The spray tank of a crop-spraying drone hangs under its hub. It must take 10 L and no more, with room for air, and drain to one low point. 100 a year.

Origin: the ground under the hub's centre, x forward. Four hangers hold it by its top at x = ±167.2, y = ±69.3, z = 380; each fixing sits in a welded-in disc with an 11.8 mm spigot and 32 mm flange. The pump hangs down to z = 405 aft of centre, and the hub's underside is at 473. A 30 mm leg stands each side at x = 0, from y = ±315 at z = 15, leaning inward 16°. Pipework under the tank needs 55 mm, above 100 mm of ground clearance.

Weld-on fittings: two 60 mm necks, 19 mm high (50 mm holes, 68 mm flanges), one for filling from the side and one for rinsing; a vent and an outlet (16 mm holes, flanges 32 and 34 mm). Full, it pulls up at 2 g. Contents: pesticides and liquid feed.

A closed, hollow 10 L shape at 100 a year suits rotational moulding: no core, and a mould far cheaper than one for blow moulding. HDPE resists the mixes, and turned fittings of the same plastic can be welded on.

- **Body:** 418 mm long, 336 mm wide without the spout and 196 mm deep, with its floor at z = 184. The facets narrow downward to a small floor with the outlet in its middle.
- **Wall:** 3 mm, but 2.7 mm on the slope of the sunk panels, with 14 mm edge radii on the main body. Two 5 mm deep beads stiffen the roof between the hangers. Nose and tail each have a sunk panel.
- **Spout:** on the left flank, aft of the leg, leaning 35° outward so a can reaches it beside the hub. With the neck on, its lip lies at about the 10 L level; the space above stays air.
- **Roof:** the rinsing hole lies forward and to the right, away from the pump, with the vent forward on the left.
- **Fixings:** four 12 mm holes take the discs' spigots.

The part in build123d (millimetres):

```python
"""Tank."""

import functools
import math
from build123d import *

ARMS = 8
ARM_STEP = 360 / ARMS
ARM_Z = 495  # height of the axes of the drone's arms
TANK_WALL, TANK_EDGE, TANK_BLEND, TANK_CORNER = 3, 14, 6, 55
TANK_RINGS = [(366, 185, 145, 190), (338, 195, 154, 201), (308, 180, 151, 189), (276, 164, 132, 168), (236, 144, 84, 119), (198, 44, 24, 39)]
TANK_TOP, TANK_FLOOR = TANK_RINGS[0][0] + TANK_EDGE, TANK_RINGS[-1][0] - TANK_EDGE
BEAD_Y, BEAD_R, BEAD_DEPTH = 26, 16, 5  # stiffen the top
PANEL_W, PANEL_EDGE = 140, 16  # the sunk panel in nose and tail
PANEL_FLOOR = [(200, 380), (202, 336), (173, 278), (171, 240)]  # x and height
HATCH_AT, VENT_AT = (62, -100), (120, 62)  # the hatch is for rinsing
SPOUT_AT, SPOUT_LEAN, SPOUT_EDGE, SPOUT_SEAT = (-100, 206, 323), 35, 8, 70
SPOUT_TOP, SPOUT_END, SPOUT_ROOT, SPOUT_FALL = 356, 14, 80, 8  # inside the edge radius: height of its top, of its end face, y of its root; slope of its floor
FILLER, VENT = (60, 3, 44, 50, 68), (24, 2, 12, 16, 32)
OUTLET_HOLE = 16
TANK_SCREW_R = 181
NUT_SEAT_HOLE = 12
HUB = Pos(0, 0, ARM_Z)
FLIP = Rot(180, 0, 0)
ARM = [HUB * Rot(0, 0, k * ARM_STEP) for k in range(ARMS)]
WEDGE = [arm * Rot(0, 0, ARM_STEP / 2) for arm in ARM]  # between two arms
HANGER_WEDGES = (0, 3, 4, 7)
SPOUT = Pos(*SPOUT_AT) * Rot(-SPOUT_LEAN, 0, 0)


def tank_ring(z, length, width, corner):
    c, s = math.cos(math.radians(TANK_CORNER)), math.sin(math.radians(TANK_CORNER))
    points = [(length, (corner - length * c) / s), ((corner - width * s) / c, width)]
    points += [(-x, y) for x, y in points[::-1]]
    points += [(x, -y) for x, y in points[::-1]]
    return [Vector(x, y, z) for x, y in points]


TANK_PORTS = [(SPOUT, FILLER[3]), (Pos(*HATCH_AT, TANK_TOP), FILLER[3]), (Pos(*VENT_AT, TANK_TOP), VENT[3]), (Pos(0, 0, TANK_FLOOR) * FLIP, OUTLET_HOLE)]  # place, hole
TANK_NUTS = [(WEDGE[k] * Pos(TANK_SCREW_R, 0, TANK_TOP - ARM_Z)) for k in HANGER_WEDGES]
TANK_HOLES = TANK_PORTS + [(place, NUT_SEAT_HOLE) for place in TANK_NUTS]


def spout_outline():
    """The spout seen along x, inside its edge radius, as (y, height)."""
    lip = (SPOUT * Pos(0, SPOUT_SEAT / 2, -SPOUT_EDGE)).position
    back = lip.Y - (SPOUT_TOP - lip.Z) / math.tan(math.radians(SPOUT_LEAN))
    chin = lip.Z - SPOUT_END
    return [(SPOUT_ROOT, SPOUT_TOP), (SPOUT_ROOT, chin - (lip.Y - SPOUT_ROOT) * math.tan(math.radians(SPOUT_FALL))), (lip.Y, chin), (lip.Y, lip.Z), (back, SPOUT_TOP)]


def rounded_prism(plane, outline, width, radius):
    with BuildPart(mode=Mode.PRIVATE) as prism:
        with BuildSketch(plane):
            Polygon(*outline, align=None)
        extrude(amount=width / 2, both=True)
        offset(amount=radius, kind=Kind.ARC)
    return prism.part


def tank_panel(inset):
    """What the sunk panel takes from the nose."""
    with BuildPart(mode=Mode.PRIVATE) as panel:
        with BuildSketch(Plane.XZ) as side:
            (_, top), (_, bottom), far = PANEL_FLOOR[0], PANEL_FLOOR[-1], 2 * TANK_RINGS[0][1]
            Polygon(*[(x - inset, z) for x, z in PANEL_FLOOR], (far, bottom), (far, top), align=None)
            fillet(side.vertices().sort_by(Axis.Y)[2:4], TANK_EDGE)
        extrude(amount=PANEL_W / 2 + PANEL_EDGE + inset, both=True)
        sides = panel.faces().filter_by(Plane.XZ)
        fillet([e for e in sides.edges() if e.center().X < PANEL_FLOOR[1][0] + 1], PANEL_EDGE + inset)
    return panel.part


@functools.cache
def tank_body(inset=0):
    """The tank as a solid; set in by the wall, it is the room inside."""
    rings = [tank_ring(*row) for row in TANK_RINGS]
    facets = [Face(Wire.make_polygon(points)) for points in (rings[0], rings[-1])]
    facets += [Face(Wire.make_polygon([a[k - 1], a[k], b[k], b[k - 1]])) for a, b in zip(rings, rings[1:]) for k in range(len(a))]
    spout, panel = rounded_prism(Plane.YZ.offset(SPOUT_AT[0]), spout_outline(), SPOUT_SEAT, SPOUT_EDGE - inset), tank_panel(inset)
    with BuildPart(mode=Mode.PRIVATE) as body:
        add(Solid(Shell(facets)).fix().clean())
        offset(amount=TANK_EDGE - inset, kind=Kind.ARC)
        add(spout)
        fillet(body.edges(Select.NEW), TANK_BLEND + inset)
        with PolarLocations(0, 2):
            add(panel, mode=Mode.SUBTRACT)
        fillet(body.edges(Select.NEW), TANK_BLEND - inset)
        with Locations([(0, side * BEAD_Y, TANK_TOP + BEAD_R - BEAD_DEPTH) for side in (-1, 1)]):
            Cylinder(BEAD_R + inset, 3 * TANK_RINGS[0][1], rotation=(0, 90, 0), mode=Mode.SUBTRACT)
    return body.part


outside, room = tank_body(), tank_body(TANK_WALL)
with BuildPart() as tank:
    add(outside)
    add(room, mode=Mode.SUBTRACT)
    for place, d in TANK_HOLES:
        with Locations(place):
            Hole(d / 2, 2 * TANK_WALL)

result = tank.part
```
